- Closes the underside of a robot's hollow foot, and carries what is mounted inside.
- Datum: the table's surface and the foot's axis; y points to the rear.
- Foot: a recess 136.6 mm across and 2 mm deep, with a 1.5 mm O-ring of 130 mm bore in its floor. Tapped M3 bosses at 46 mm radius, and M6 table bolts at 57 mm radius, both at 45° to y. Round each screw and bolt, a 1.5 mm O-ring in the foot, of 4 or 8 mm bore, seals on the cover too.
- Circuit board: underside 8 mm above the table, four M3 screws at x ±20.5, y 2.5 and 39.5. Thread locker seals their threads.
- Braking resistor: lies flat on the cover, with M3 holes at (19.9, −32.7) and (−19.9, −11.3). It heats in short bursts of up to 225 W.
- Nothing may stand below the table's surface. IP54.
- One per robot, 1,000 a year.

Everything here is a hole pattern in a flat disc, so I laser cut it from 5052 sheet. No tool is needed, and aluminium spreads the resistor's heat.

The recess sets the thickness at 2 mm, and the M3 screws agree: a countersunk head is 1.86 mm high, so it ends inside the sheet. The disc is 136 mm across, which leaves 0.3 mm all round and still covers the O-ring.

Board and resistor are fitted from above, before the cover closes the foot. The sheet gets four 4.2 mm holes for self-clinching standoffs and two 3 mm holes for clinching studs. These are reamed in a jig, as clinching needs a closer hole than the laser leaves. The table's bolts pass through four 6.6 mm holes, so they clamp the cover as well.

The model, in CadQuery:

```python
"""Base cover."""

import cadquery as cq

CLEAR = {2.5: 2.9, 3: 3.4, 4: 4.5, 5: 5.5, 6: 6.6}
SINK = {3: 6.72, 4: 8.96}  # heads of ISO 10642
BOLT_R = 57
COVER_R = 68
COVER_T = 2
COVER_SCREW_R = 46
INLET_BOARD_Y = 21
INLET_POSTS = [(x, y) for x in (-20.5, 20.5) for y in (-18.5, 18.5)]
RESISTOR_Y = -22  # the brake resistor
RESISTOR_HOLES = (39.7, 21.4)

COVER_POSTS = [(x, INLET_BOARD_Y + y) for x, y in INLET_POSTS]
RESISTOR_LUGS = [(side * RESISTOR_HOLES[0] / 2, RESISTOR_Y - side * RESISTOR_HOLES[1] / 2) for side in (1, -1)]

cover = (
    cq.Workplane("XY")
    .circle(COVER_R)
    .extrude(COVER_T)
    .faces(">Z")
    .workplane(origin=(0, 0, 0))
    .tag("top")
    .polarArray(BOLT_R, 45, 360, 4)
    .hole(CLEAR[6])
    .workplaneFromTagged("top")
    .pushPoints(COVER_POSTS)
    .hole(4.2)
    .workplaneFromTagged("top")
    .pushPoints(RESISTOR_LUGS)
    .hole(3)
    .faces("<Z")
    .workplane(origin=(0, 0, 0))
    .polarArray(COVER_SCREW_R, 45, 360, 4)
    .cskHole(CLEAR[3], SINK[3], 90)
)

result = cover
```
